A track is tightened by pushing its front idler forward. The idler turns in a fork, and this piece carries the fork and slides in a sleeve on the track beam. Datum: centre of the sleeve's front mouth, x forward, z up.

- Sleeve: 42 mm square inside, 206 mm long, running back from the mouth.
- Rear: a 6 mm plate closes the piece, with its front face at x = -175. A tension bolt pushes on that plate.
- Front: the fork's flat steel back crosses the centre line at x = 47. It is square to a line that rises 12 degrees forward.
- Travel: 25 mm back and 40 mm forward from there.
- Idler axis at x = 155, z = 50. In hard reverse the track loads it with 4.5 kN backward and 2.0 kN downward.
- Mud gets in, and the piece must still slide after a season.
- Yearly need: 600.

A stock 40 mm square tube fits the sleeve with 1 mm a side. That is loose enough for paint and dirt, and the square shape keeps the fork from turning.

The worst bending is at the sleeve's mouth with the fork 40 mm forward. The downward load gives 2.0 kN x 195 mm = 390 N m, and the backward load takes off 4.5 kN x 50 mm = 225 N m. The remaining 165 N m makes 35 MPa in a 3 mm wall, and the thrust adds 11 MPa. S235 is ample, and it welds to plate and fork.

The tube is 222 mm long on its centre line, so 135 mm still lies in the sleeve at full reach. The rear end is sawn square for the plate, and the front at 12 degrees, so that the fork's back sits flat for welding. Two saw cuts make the piece.

The part in build123d (millimetres):

```python
"""Fork shank. The solid's x runs forward from the tube's rear end, which is x = -175 in the brief, and its y points up, as the brief's z does.
The positions below are in the machine's axes, where the centre of the sleeve's mouth is at x = 383, z = 217."""

import math
from functools import cache
from build123d import *

IDLER_X = 538
IDLER_Z = 267
BEAM_TOP = 192
SLEEVE = 50
SHANK_X = 208
TENSION_Z = BEAM_TOP + SLEEVE / 2
FORK_TILT = 12
FORK_REACH = 116
SHANK_L = IDLER_X - FORK_REACH / math.cos(math.radians(FORK_TILT)) + (IDLER_Z - TENSION_Z) * math.tan(math.radians(FORK_TILT)) - SHANK_X
TUBE, TUBE_WALL = 40, 3


def polar(r, angle):
    return Vector(r * math.cos(math.radians(angle)), r * math.sin(math.radians(angle)))


def square_tube(size, wall, start, end, mitres=(0, 0)):
    with BuildPart() as tube:
        with BuildSketch(Plane.YZ.offset(start - size)):
            RectangleRounded(size, size, 2 * wall)
            RectangleRounded(size - 2 * wall, size - 2 * wall, wall, mode=Mode.SUBTRACT)
        extrude(amount=end - start + 2 * size)
        split(bisect_by=Plane((start, 0, 0), z_dir=polar(1, -mitres[0])), keep=Keep.TOP)
        split(bisect_by=Plane((end, 0, 0), z_dir=polar(1, -mitres[1])), keep=Keep.BOTTOM)
    return tube.part


@cache
def make_fork_shank():
    return square_tube(TUBE, TUBE_WALL, 0, SHANK_L, (0, -FORK_TILT))


result = make_fork_shank()
```
